At the back of a cabinet's base, hidden from view, a rail closes the gap of 1,044 mm between the plinth's two ends and holds up the rear of a bearer that runs forwards under the cabinet's divider, bringing about 200 N. Taking the rail's mid-length and underside as datum, the bottom board lies on it at 42 mm; the bearer meets its front face with two 8 mm dowels, 8 mm to either side of the middle, 21 mm up and standing 10 mm out; and corner blocks send 3.5 mm screws 14 mm into that face at 504 mm to the left, 15 up, and 504 to the right, 27 up, as seen from the front. A 15 mm glide with a 5 mm stem, 9 mm long, goes under the middle; 5,000 a year.

Nobody sees this rail, so it needs no mitre, bevel or rebate: it is a square-cut length of MDF, 1,044 by 42 by 18 mm, that the bottom board simply lies on.

The glide sits under the rail just where the bearer meets it, so the 200 N goes almost straight to the floor and hardly bends the rail. At 18 mm thick, the rail covers the whole 15 mm glide. It also takes dowel holes 11 mm deep with 7 mm left behind them.

The stem hole rises 10 mm from the underside and the dowel holes begin at 17 mm, so they stay 7 mm apart in height. Screw pilots are 2.5 mm across and 15 deep. The rail is sawn, bored and glued in bare, then sprayed with the base.

The model, in CadQuery:

```python
"""Plinth rear, lying on its back: y runs up from the underside, z forwards from the rear face to the bearer's."""

import cadquery as cq

WIDTH = 1056
BOARD = 15
PLINTH_H, PLINTH_T, PLINTH_OUT = 57, 18, 12
STEM_D, STEM_L = 5, 9  # a foot's ribbed stem is tapped into its rail
BATTEN = 36  # width of corner blocks and bearer
BLOCK_STAGGER = 6  # a block's two screws pass above and below its middle
BEARER_DOWEL_X = 8
DOOR_DOWEL_D = 8
DOWEL_IN = 10
LONG_SCREW_L = 50
LONG_PILOT = 2.5
SPARE = 1  # a blind hole is this much deeper than what goes in
PLINTH_L = WIDTH + 2 * PLINTH_OUT
UNDER_H = PLINTH_H - BOARD
WELL_L = PLINTH_L - 2 * PLINTH_T
BOTH = (-1, 1)


def plinth_holes(rail, well, feet):
    """A plinth rail takes one screw from the block at each end, and the stems of its feet."""
    points = [(s * (well - BATTEN) / 2, UNDER_H / 2 + s * BLOCK_STAGGER) for s in BOTH]
    return (
        rail.faces(">Z").workplane(origin=(0, 0, 0))
        .pushPoints(points)
        .hole(LONG_PILOT, LONG_SCREW_L - BATTEN + SPARE)
        .faces("<Y").workplane(origin=(0, 0, 0))
        .pushPoints([(x, PLINTH_T / 2) for x in feet])
        .hole(STEM_D, STEM_L + SPARE)
    )


BEARER_SEAT = [(s * BEARER_DOWEL_X, UNDER_H / 2) for s in BOTH]

rail = cq.Workplane("XY").box(WELL_L, UNDER_H, PLINTH_T, centered=(True, False, False))
rail = plinth_holes(rail, WELL_L, [0])
rail = (
    rail.faces(">Z").workplane(origin=(0, 0, 0))
    .pushPoints(BEARER_SEAT)
    .hole(DOOR_DOWEL_D, DOWEL_IN + SPARE)
)

result = rail
```
